A drone carries 20 kg of cargo in a closed box between its legs, and this part is the box's floor and two sides. It stands on four posts with 20 mm heads, at 173 mm to each side of the centre and 150 mm fore and aft, held by M6 screws from below; separate end panels, a roof and two floor ribs are fixed to it. The legs leave 408 mm of width up to 255 mm above the post heads, and the fuselage is 274 mm above them. It meets rain, mud and dropped tools, and 200 are made a year.

At 200 a year a folded sheet beats any mould, and 5052 bends without cracking. One piece makes floor and both sides, so the two lower edges along the sides have no joint to leak or peel. It is 386 mm wide, 340 deep and 252 high, which leaves at least 11 mm to the legs on each side.

The sheet is 1 mm. The blank is about 915 by 340 mm and weighs 0.83 kg; 1.5 mm would cost 0.4 kg of payload. So thin a floor relies on the ribs, and the sides act as deep beams that bring the load to the posts. Their top edges are turned in by 18 mm, which stiffens them and gives the roof a face to be bonded to. Bends have a 3 mm inside radius. Four 6.6 mm holes pass the screws, and paint protects the whole.

CAD program (OpenSCAD, mm):

```openscad
// Box shell; z = 0 is the ground, 136 mm below the post heads.

$fn = 96;

CLEAR_6 = 6.6;
LEG_Y = 150;
BOX_W = 386;
BOX_D = 340;
BOX_Z = 136;
BOX_TOP = 388;
BOX_T = 1;
BOX_BEND = 3;
BOX_POST_X = 173;
BOX_FLANGE = 14;
eps = 0.01;

BOX_BOLTS = [for (x = [-BOX_POST_X, BOX_POST_X], y = [-LEG_Y, LEG_Y]) [x, y]];

// A rectangle centred on x = 0, from y = low to y = high, with rounded corners.
module rounded(width, low, high, r) {
    offset(r = r)
        translate([-width / 2 + r, low + r])
            square([width - 2 * r, high - low - 2 * r]);
}

// A hole through a plate, down from its top face.
module bore(d, depth) {
    translate([0, 0, -depth - eps])
        cylinder(d = d, h = depth + 2 * eps);
}

// The bent sheet, open between the two lips at the top.
module profile() {
    lip = BOX_W / 2 - BOX_FLANGE - 4;
    difference() {
        rounded(BOX_W, BOX_Z, BOX_TOP, BOX_BEND + BOX_T);
        rounded(BOX_W - 2 * BOX_T, BOX_Z + BOX_T, BOX_TOP - BOX_T, BOX_BEND);
        translate([-lip, BOX_TOP - BOX_T - eps])
            square([2 * lip, BOX_T + 2 * eps]);
    }
}

module box_shell() {
    difference() {
        rotate([90, 0, 0])
            linear_extrude(height = BOX_D, center = true)
                profile();
        for (p = BOX_BOLTS)
            translate([p[0], p[1], BOX_Z + BOX_T])
                bore(CLEAR_6, BOX_T);
    }
}

box_shell();
```
